We need a lid for the electrical and air cabinet behind a bench tester's upright plate. Take the datum at the middle of the plate's front face, level with its top; y runs to the rear.

- The plate is 10 mm thick, and its top edge supports the lid's front.
- The cabinet's two side walls have their outer faces at x = ±300. Each has a level flange 22 mm wide at the same height, with M4 nuts beneath at x = ±287, y = 50 and 140.
- The rear door's inner face is at y = 178. To come off, the door slides up 9 mm in that plane, past the lid.

Nothing is stored on the lid, so it carries only its own weight. It is indoors, in view, and hands touch its edges. 60 a year.

The lid spans 556 mm between the flanges and carries only itself, so a flat sheet will do. I choose 3 mm 5052 aluminium. It weighs 0.84 kg and sags less than 0.7 mm, even without counting the support along the front. A 1.5 mm sheet would sag four times as far.

Laser cutting gives the outline without tooling. The sheet is 596 mm wide and starts at y = 2, so it stays 2 mm inside the walls and the plate's face and hides small errors of the cabinet. It ends at y = 177.5, which leaves the door 0.5 mm to slide past.

Four 4.5 mm holes meet the M4 nuts. The corners have a 2 mm radius and the upper edges a 0.3 mm chamfer, because hands meet them. Clear anodising protects the surface.

CAD program (build123d, mm):

```python
"""Top cover."""

from build123d import *

UP = (0, 0, 1)
BACK = (0, 1, 0)
LEFT = (-1, 0, 0)
RIGHT = (1, 0, 0)
SIDES = (-1, 1)
CUT = Mode.SUBTRACT
CLEAR = {3: 3.4, 4: 4.5, 5: 5.5, 6: 6.6}
EDGE_BREAK = 0.3  # chamfer on the upper edges, which hands meet
WIDTH = 600
FLANGE_X = 287
CABINET_REAR = 178
CABINET_END_SCREWS = (50, 140)
TOP_T, TOP_INSET = 3, 2


def at(point, way=UP, x=None):
    """A place whose z axis points that way."""
    return Location(Plane(point, x_dir=x or (BACK if way in (LEFT, RIGHT) else RIGHT), z_dir=way))


def mouths(way, points):
    """Places on a face that looks that way, for holes."""
    return Locations(*[at(p, way) for p in points])


def about(size, centre=0):
    return centre - size / 2, centre + size / 2


def block(xs, ys, zs, radius=0, along=Axis.Z, mode=Mode.ADD):
    """A box between limits, with its edges along one axis rounded."""
    with BuildPart(mode=Mode.PRIVATE) as box:
        with Locations((sum(xs) / 2, sum(ys) / 2, sum(zs) / 2)):
            Box(*(abs(b - a) for a, b in (xs, ys, zs)))
        if radius:
            fillet(box.edges().filter_by(along), radius)
    add(box.part, mode=mode)


def rod(d, z0, z1, mode=Mode.ADD):
    with Locations((0, 0, (z0 + z1) / 2)):
        Cylinder(d / 2, abs(z1 - z0), mode=mode)


def drilled(d, depth):
    rod(d, -depth, 0, CUT)


CABINET_DECK_SCREWS = [(s * FLANGE_X, y) for s in SIDES for y in CABINET_END_SCREWS]

with BuildPart() as cover:
    block(about(WIDTH - 2 * TOP_INSET), (TOP_INSET, CABINET_REAR - 0.5), (0, TOP_T), 2)
    chamfer(cover.edges().group_by(Axis.Z)[-1], EDGE_BREAK)
    with mouths(UP, [(x, y, TOP_T) for x, y in CABINET_DECK_SCREWS]):
        drilled(CLEAR[4], TOP_T)

result = cover.part
```
